This joint lets a forearm cuff turn about a level rod and also tilt across it. It runs dry against the wearer's sleeve, so no grease, please.

Distances are from the rod's shoulder. The rod's journal is 7.92 mm across, and a clip closes it at 44.2 mm. The cuff is held by a shoulder screw, 8 mm thick and 16 mm long in the shoulder, which crosses the rod's line 34 mm out and 10 mm above its axis. A 4 mm spring pin, parallel to that screw and 19.5 mm below it, runs in a slot in the cuff and ends the tilt. Your part holds the pin.

The cuff brings 123 N. The turn is free all round, the tilt about 22° each way, both at hand speed. Two per product make 200 a year.

Both motions are slow, and 123 N on an 8 × 15.8 mm bearing is only 1 MPa. Plain acetal bears that dry, so the part is its own bearing and needs no bushes. It is milled from plate, and the long bore is reamed in a jig.

The body is 44 mm long and fills the journal with 0.2 mm of play; that length keeps the cuff from rocking on the rod. It is 15.8 mm wide, so the 16 mm shoulder screw can be tightened hard without pinching it.

Round the rod alone the body is 14 mm high. Towards the end it widens to 33 mm, to take the screw above the rod and the stop pin below. The screw's hole is 8.08 mm across and leaves about 2 mm of acetal to the rod's bore. The pin's hole is 4 mm, which the spring pin grips. The end's outer corners are rounded to 8 mm.

The model, in CadQuery:

```python
"""Gimbal. x runs out along the rod's axis, with the rod's shoulder at x = 61.9; z points up from that axis."""

import cadquery as cq

RUN = 0.04  # added to the radius of the hole that turns on the shoulder screw
CORNER_R = 5.5
ROD_JOURNAL = 8
GIMBAL_X, GIMBAL_Z, GIMBAL_RAMP = (62, 106), (-15, 18), (81, 90)
GIMBAL_W, GIMBAL_H, GIMBAL_R = 15.8, 14, 8
TILT_X, TILT_Z = 96, 10
STOP_PIN = 4
STOP_PIN_Z = -9.5
ROD_END = GIMBAL_X[1] + 3.5
SHOULDER_D = 8


def gimbal_body():
    (tail, tip), (neck, head), (low, high), half = GIMBAL_X, GIMBAL_RAMP, GIMBAL_Z, GIMBAL_H / 2
    return (
        cq.Workplane("XZ")
        .polyline([(tail, -half), (neck, -half), (head, low), (tip, low), (tip, high), (head, high), (neck, half), (tail, half)])
        .close()
        .extrude(GIMBAL_W / 2, both=True)
        .edges("|Y")
        .filter(lambda e: abs(e.Center().x - neck) < 0.01)
        .fillet(CORNER_R)
        .edges("|Y")
        .filter(lambda e: e.Center().x > head - 0.01)
        .fillet(GIMBAL_R)
    )


rod_hole = cq.Workplane("YZ").circle(ROD_JOURNAL / 2).extrude(2 * ROD_END)
tilt_hole = cq.Workplane("XZ").center(TILT_X, TILT_Z).circle(SHOULDER_D / 2 + RUN).extrude(GIMBAL_W, both=True)
stop_pin_hole = cq.Workplane("XZ").center(TILT_X, STOP_PIN_Z).circle(STOP_PIN / 2).extrude(GIMBAL_W, both=True)

result = gimbal_body().cut(rod_hole).cut(tilt_hole).cut(stop_pin_hole)
```
